Job: the double-acting piston of an air gripper, up to 8 bar, opened for new seals between hires. Datum: its underside at the lower stop, on the bore's axis, z up.

- Bore: oval, 36 mm in x, 46 mm in y, roof at z 21.5.
- Seal: four-lobed ring, 2.62 section. Guide: strip 2.5 x 1.55.
- From the roof a boss of 19 mm, the rod's guide, hangs down to z 12.4. Stroke is 12.6, and the boss's end is the upper stop.
- Below: a stop collar 28 to 32 mm across at z 0, round a pocket down to z -6.5.
- Rod: 12 mm, seated at z -0.2, pilot 8.96 x 1.5, M5 thread for a countersunk screw from below, O-ring 6 x 1.5 under its end.
- Magnets 4 x 3 are read by switches outside the +x wall, at y ±5.

Yearly number: 1,500.

The height is spent on the boss, so the piston wraps round it. A 20 mm cup goes down to z -0.2, where the rod sits and the boss's end lands after 12.6 mm. Its floor is carried by a 26 mm hub that hangs into the pocket and clears its floor by 0.3 mm.

It is milled from 7075 and anodised. The oval, both grooves and the rod's seat are cut in one holding, which keeps them true to each other.

The rim is 8.4 mm thick: a 2.6 mm groove for the strip, a 3 mm groove for the seal, and lands. The metal stays 0.2 mm off the bore all round, so only strip and seal touch it. The seal groove is 2.33 mm deep from the bore, which squeezes the ring by 11%.

The rod's bore goes 1.15 mm beyond the pilot, for the O-ring that keeps air from crossing along the screw. Magnets sit on both sides, at x ±12.6, so the piston works either way round.

The part in CadQuery (millimetres):

```python
"""Piston."""

import cadquery as cq

EDGE = 0.3  # chamfer on edges and mouths
SLOT_FLOOR = 33.5
WINDOW_HEIGHT = 1.6
GROOVE_Y = 5
RECESS_DEPTH = 4
BASE_Z = 0.1  # the gripper stands on its feet, never on the cover
SPIGOT_HEIGHT = 3
BASE_FLOOR = 2
BORE_WIDTH, BORE_LENGTH = 36, 46
STROKE = 12.6  # gives each jaw 10 mm after backlash, coats and tolerances
PISTON_PLAY, PISTON_THICKNESS, PISTON_LAND = 0.4, 8.4, 0.8
PISTON_GROOVE_DEPTH = 2.33
PISTON_GROOVE_WIDTH = 3
BAND_GROOVE_DEPTH = 1.6
BAND_GROOVE_WIDTH = 2.6
HUB_D, HUB_GAP, CUP_D = 26, 0.3, 20  # the cup takes the boss of the rod guide
ORING_SEAT_DEPTH = 1.15
MAGNET_D, MAGNET_HEIGHT, MAGNET_X, MAGNET_GLUE = 4, 3, 12.6, 0.1  # on both sides, all with the same pole up
PILOT_D = 9
PILOT_LENGTH = 1.5
ROD_THREAD = 5
ROD_SCREW_HOLE = 5.5
BUSH_LENGTH = 8
BUSH_SHOULDER = 1
ROD_GROOVE_WIDTH = 2.4
BOSS_LIP = 1.1
SPIGOT_Z = RECESS_DEPTH + SPIGOT_HEIGHT
PISTON_Z = SPIGOT_Z + WINDOW_HEIGHT
BAND_Z = PISTON_Z + PISTON_LAND + BAND_GROOVE_WIDTH / 2
PISTON_SEAL_Z = BAND_Z + PISTON_LAND + (BAND_GROOVE_WIDTH + PISTON_GROOVE_WIDTH) / 2
CROWN_Z = PISTON_Z + PISTON_THICKNESS
HUB_Z = BASE_Z + BASE_FLOOR + HUB_GAP
BUSH_Z = SLOT_FLOOR - BUSH_SHOULDER - BUSH_LENGTH
BOSS_Z = BUSH_Z - ROD_GROOVE_WIDTH - BOSS_LIP
CUP_Z = BOSS_Z - STROKE
SCREW_HEAD = {2.5: 5.6, 4: 8.96, 5: 11.2}  # ISO 10642
SCREW_SUNK = {2.5: 0.2, 4: 0.1, 5: 0.1}
CORNERS = ((1, 1), (-1, 1), (-1, -1), (1, -1))
MAGNETS = [(i * MAGNET_X, j * GROOVE_Y) for i, j in CORNERS]


def countersink_d(thread):
    return SCREW_HEAD[thread] + 2 * SCREW_SUNK[thread]


def hole(d, depth, mouth=EDGE):
    """The room of a hole that runs down from z = 0: mouth is its chamfer."""
    outline = [(0, 0), (d / 2 + mouth, 0), (d / 2, -mouth), (d / 2, -depth), (0, -depth)]
    return cq.Workplane("XZ").polyline(outline).close().revolve(360, (0, 0, 0), (0, 1, 0))


def countersunk_hole(thread, d, depth):
    return hole(d, depth, mouth=(countersink_d(thread) - d) / 2)


def oval(less=0):
    """The outline of the bore, smaller by `less` on every side."""
    return cq.Workplane("XY").slot2D(BORE_LENGTH - 2 * less, BORE_WIDTH - 2 * less, 90)


hub = (
    cq.Workplane("XY", origin=(0, 0, HUB_Z - PISTON_Z))
    .circle(HUB_D / 2)
    .extrude(PISTON_Z - HUB_Z)
    .faces("<Z")
    .edges()
    .chamfer(EDGE)
)
piston = oval(PISTON_PLAY / 2).extrude(PISTON_THICKNESS).faces("|Z").edges().chamfer(EDGE).union(hub)

# Grooves for the guide band and the seal
for z, depth, width in ((BAND_Z, BAND_GROOVE_DEPTH, BAND_GROOVE_WIDTH), (PISTON_SEAL_Z, PISTON_GROOVE_DEPTH, PISTON_GROOVE_WIDTH)):
    groove = oval().extrude(width).cut(oval(depth).extrude(width))
    piston = piston.cut(groove.translate((0, 0, z - PISTON_Z - width / 2)))

# Cup for the rod guide, with the seat for the rod's pilot and its O-ring
piston = piston.cut(hole(CUP_D, CROWN_Z - CUP_Z).translate((0, 0, PISTON_THICKNESS)))
piston = piston.cut(hole(PILOT_D, PILOT_LENGTH + ORING_SEAT_DEPTH).translate((0, 0, CUP_Z - PISTON_Z)))
piston = piston.cut(
    countersunk_hole(ROD_THREAD, ROD_SCREW_HOLE, CUP_Z - HUB_Z)
    .rotate((0, 0, 0), (1, 0, 0), 180)
    .translate((0, 0, HUB_Z - PISTON_Z))
)
for x, y in MAGNETS:
    piston = piston.cut(hole(MAGNET_D + MAGNET_GLUE, MAGNET_HEIGHT + MAGNET_GLUE).translate((x, y, PISTON_THICKNESS)))

result = piston
```
